- Joins two neighbouring AA cells in series, the plus of one to the minus of the other.
- Datum: the battery bay's roof, midway between the cells. Their axes lie 7.6 mm below it, 7.4 mm to either side.
- Slides up from below into a plastic slot 24 mm wide and 0.45 mm thick, open at the bottom. It must stay put until the plastic is melted under its lower edge, 12.6 mm below the roof.
- The slot's lips stand 1.6 mm in from the wall behind the plate. A cell's plus pip, at least 1 mm long, must make contact past them; a flat minus end, put in the wrong way, must not.
- One cell's minus end is met by a coil spring, 3.8 mm inside, soldered to this piece. It presses with up to 7 N.
- 0.7 A running, 1.7 A at the start.
- Two a toy, so 200,000 a year.

A flat plate does it, stamped from 0.4 mm mild steel and nickel plated, so that it solders and doesn't rust. Brass would conduct better, but it isn't needed: 14.8 mm of this steel has about 0.4 milliohm and loses under 1 mV at 1.7 A.

The plate is 23.8 mm wide and 12.6 mm high. On each side a small barb stands out 0.16 mm, which makes it nearly 0.1 mm wider than the slot there. It bites into the plastic and holds until the staking. The upper corners taper to lead it in, and the lower ones are rounded.

Two bumps, 0.6 mm high, are pressed out on the cells' axes. Their tops lie 1.0 mm from the wall. A pip reaches them, while a flat end stops on the lips, 0.6 mm short. At 3.4 mm across the foot, the same bump centres the spring for soldering, so the plate is symmetrical and one stamping serves both links. Once its spring is on, it can be fitted left for right: seen from the cells, one link of each toy has the spring on its right bump, the other on its left, and the slots take either. Swapped, they leave a flat minus end 0.6 mm short of a bare bump, and the toy is dead. So keep the two kinds in separate, marked bins, and check before staking that a spring stands at each minus end.

The model, in build123d:

```python
"""Link contact."""

from functools import cache
from build123d import *

GAP = 0.2  # between mouldings that slip together
CELL_PITCH = 14.8
CELL_Z = 16.2
BAY_ROOF_Z = 23.8
CONTACT_W, CONTACT_H, CONTACT_T, CONTACT_R, CONTACT_BARB = 9, 12.6, 0.4, 0.5, 0.16
BUMP_D, BUMP_H, BUMP_Y = 2.2, 0.6, CELL_Z - BAY_ROOF_Z  # a cell's shortest pip, 1 mm, reaches it, its flat end doesn't
TAIL_W = 2.8
TAIL_L = 6


def polygon(corners):
    """A polygon; a third number rounds that corner."""
    with BuildSketch() as shape:
        Polygon(*[corner[:2] for corner in corners], align=None)
        for x, y, *radius in corners:
            if radius:
                fillet(shape.vertices().sort_by_distance((x, y))[0], radius[0])
    return shape.sketch


def turned(profile, mode=Mode.ADD):
    """Revolves corners (r, z) about Z."""
    add(revolve(Plane.XZ * polygon(profile), Axis.Z, mode=Mode.PRIVATE), mode=mode)


def contact_shape(width, tail=False):
    """A rigid contact plate with its upper edge on y = 0; a barb on each side holds it until it is staked"""
    half = width / 2
    side = [(half, -CONTACT_H), (half, -3), (half + CONTACT_BARB, -2.8), (half + CONTACT_BARB, -1.6), (half - GAP, 0)]
    side += [(TAIL_W / 2, 0), (TAIL_W / 2, TAIL_L)] if tail else []
    return side + [(-x, y) for x, y in reversed(side)]


def bump():
    """Embosses a contact plate where a cell's pip meets it, or a spring stands round it."""
    top = BUMP_D / 2
    for z, mode in ((CONTACT_T, Mode.ADD), (0, Mode.SUBTRACT)):
        turned([(0, z), (top + BUMP_H, z), (top, z + BUMP_H), (0, z + BUMP_H)], mode)


@cache
def make_link_contact():
    with BuildPart() as contact:
        with BuildSketch() as blank:
            Polygon(*contact_shape(CONTACT_W + CELL_PITCH), align=None)
            fillet(blank.vertices().group_by(Axis.Y)[0], CONTACT_R)
        extrude(amount=CONTACT_T)
        with Locations((CELL_PITCH / 2, BUMP_Y), (-CELL_PITCH / 2, BUMP_Y)):
            bump()
    return contact.part


result = make_link_contact()
```
